A 1300 W tubular element heats a stone plate from below. The reflector sends the downward heat back up, shields the tray and the ends of the grill, and supports the element. 30,000 a year.

Datum: the grill's centre; x towards the far end, z from the table.
- Element: 6.6 mm tube, centre at z 76, with runs at y ±25 and ±75. The two far loops, radius 25, start at x 140. The inner loop starts at x -140. The outer runs dip below z 68 beyond x -150.
- The element is fixed at the near end and grows 3.6 mm towards the far end.
- Stone underside at z 86.
- Two shelves, tops at z 68, with M4 threads at x -179 and x 165, y 0.
- Two spring clips for a sensor bulb snap in at x -125 and -75, y 50; each needs a slot of 6.5 x 1.6 mm.
- Spills must drain to a tray below, centred on the grill.
- The element's sheath may pass 700 °C.

Bright surfaces return radiant heat, so I use 0.5 mm bright annealed stainless 430. It is pierced, bridged and blanked in a die, then flanged on a brake.

The floor lies at z 68, on the shelves, with sides turned up to z 76 to catch heat from the outer runs. Two pressed bridges rise 4.2 mm and carry the inner loop's runs. At the far end, upright flanges have windows 48 x 7.4 mm. Their sills carry the two loops, and the 0.8 mm of height to spare lets the tube slide as it grows.

The wide floor stops at x -150, where the outer runs dip. Only a 64 mm tail goes on to the near shelf. That screw sits in a round hole and the far one in a 7.5 mm slot. Over 344 mm and 300 K the sheet grows about 1.1 mm, which the slot takes up.

A 200 x 8 mm slot in the middle drains spills to the tray.

CAD program (CadQuery, mm):

```python
"""Reflector."""

import cadquery as cq

chassis_l = 384
m4_clear = 4.5
tube_d = 6.6
element_z = 76
run_pitch = 50
crank_x = 150
rest_z = element_z - tube_d / 2
guide_corner = 2
shelf_holes = (-12, -27)
relief_w, sheet_corner = 2, 1
carrier_t = 1
reflector_t, reflector_z, reflector_w = 0.5, 68, 165
side_x, side_top = 158, 76
window_x, window_y, window_w, window_h, window_top = 162, 79, 48, 7.4, 83  # the far loops slide in two windows as they grow
tail_w, tail_x, far_tail_w, far_tail_x = 64, -185, 40, 171
bridge_x, bridge_l, bridge_w = -130, 30, 5  # carry the inner loop
drain_l, drain_w, screw_slot = 200, 8, 7.5
reflector_top = reflector_z + reflector_t
reflector_screw_x = (-chassis_l / 2 + carrier_t - shelf_holes[0], chassis_l / 2 + shelf_holes[1])
bulb_x = -100
bulb_y = run_pitch
bulb_clip_xs, bulb_clip_w, bulb_slot = (bulb_x - 25, bulb_x + 25), 6, 1.6

t, window_from = reflector_t, far_tail_w / 2 + relief_w
y, lift = reflector_w / 2, rest_z - reflector_top
bend_z = reflector_z + 2 * t  # the bends have inside radius t and outside radius 2 * t

# floor and sides
reflector = (
    cq.Workplane("YZ", origin=(-crank_x, 0, 0))
    .moveTo(-y, side_top)
    .lineTo(-y, bend_z)
    .tangentArcPoint((-y + 2 * t, reflector_z), relative=False)
    .lineTo(y - 2 * t, reflector_z)
    .tangentArcPoint((y, bend_z), relative=False)
    .lineTo(y, side_top)
    .lineTo(y - t, side_top)
    .lineTo(y - t, bend_z)
    .tangentArcPoint((y - 2 * t, reflector_top), relative=False)
    .lineTo(-y + 2 * t, reflector_top)
    .tangentArcPoint((-y + t, bend_z), relative=False)
    .lineTo(-y + t, side_top)
    .close()
    .extrude(crank_x + side_x)
    .edges("|Y and >Z")
    .fillet(guide_corner)
)

# end flanges
flange_x = window_x + t / 2
flanges = (
    cq.Workplane("XZ", origin=(0, window_y, 0))
    .moveTo(side_x, reflector_z)
    .lineTo(flange_x - 2 * t, reflector_z)
    .tangentArcPoint((flange_x, bend_z), relative=False)
    .lineTo(flange_x, window_top)
    .lineTo(flange_x - t, window_top)
    .lineTo(flange_x - t, bend_z)
    .tangentArcPoint((flange_x - 2 * t, reflector_top), relative=False)
    .lineTo(side_x, reflector_top)
    .close()
    .extrude(window_y - window_from)
    .edges("|X and >Z")
    .fillet(guide_corner)
    .mirror("XZ", union=True)
)

# tails
tail = (
    cq.Workplane("XY", origin=(tail_x / 2, 0, reflector_z))
    .rect(-tail_x, tail_w)
    .extrude(t)
    .edges("|Z and <X")
    .fillet(guide_corner)
)
far_tail = (
    cq.Workplane("XY", origin=(far_tail_x / 2, 0, reflector_z))
    .rect(far_tail_x, far_tail_w)
    .extrude(t)
    .edges("|Z and >X")
    .fillet(guide_corner)
)
reflector = reflector.union(flanges).union(tail).union(far_tail)

windows = (
    cq.Workplane("YZ", origin=(window_x, 0, rest_z + window_h / 2))
    .pushPoints([(-run_pitch, 0), (run_pitch, 0)])
    .rect(window_w, window_h)
    .extrude(t, both=True)
    .edges("|X")
    .fillet(sheet_corner)
)
floor_holes = (
    cq.Workplane("XY", origin=(0, 0, reflector_z))
    .slot2D(drain_l, drain_w)
    .moveTo(reflector_screw_x[0], 0)
    .circle(m4_clear / 2)
    .moveTo(reflector_screw_x[1], 0)
    .slot2D(screw_slot, m4_clear)
    .extrude(t)
)
bulb_slots = (
    cq.Workplane("XY", origin=(0, 0, reflector_z))
    .pushPoints([(x, bulb_y) for x in bulb_clip_xs])
    .rect(bulb_clip_w + 0.5, bulb_slot)
    .extrude(t)
    .edges("|Z")
    .fillet(0.25)
)
reflector = reflector.cut(windows).cut(floor_holes).cut(bulb_slots)

# bridges, pressed up out of the floor
bridges = (
    cq.Workplane("YZ", origin=(bridge_x, run_pitch / 2, reflector_top))
    .polyline([
        (-bridge_l / 2, 0),
        (bridge_l / 2, 0),
        (bridge_l / 2 - lift, lift),
        (-bridge_l / 2 + lift, lift),
    ])
    .close()
    .extrude(bridge_w / 2, both=True)
    .mirror("XZ", union=True)
)
reflector = reflector.union(bridges).cut(bridges.translate((0, 0, -t)))

result = reflector
```
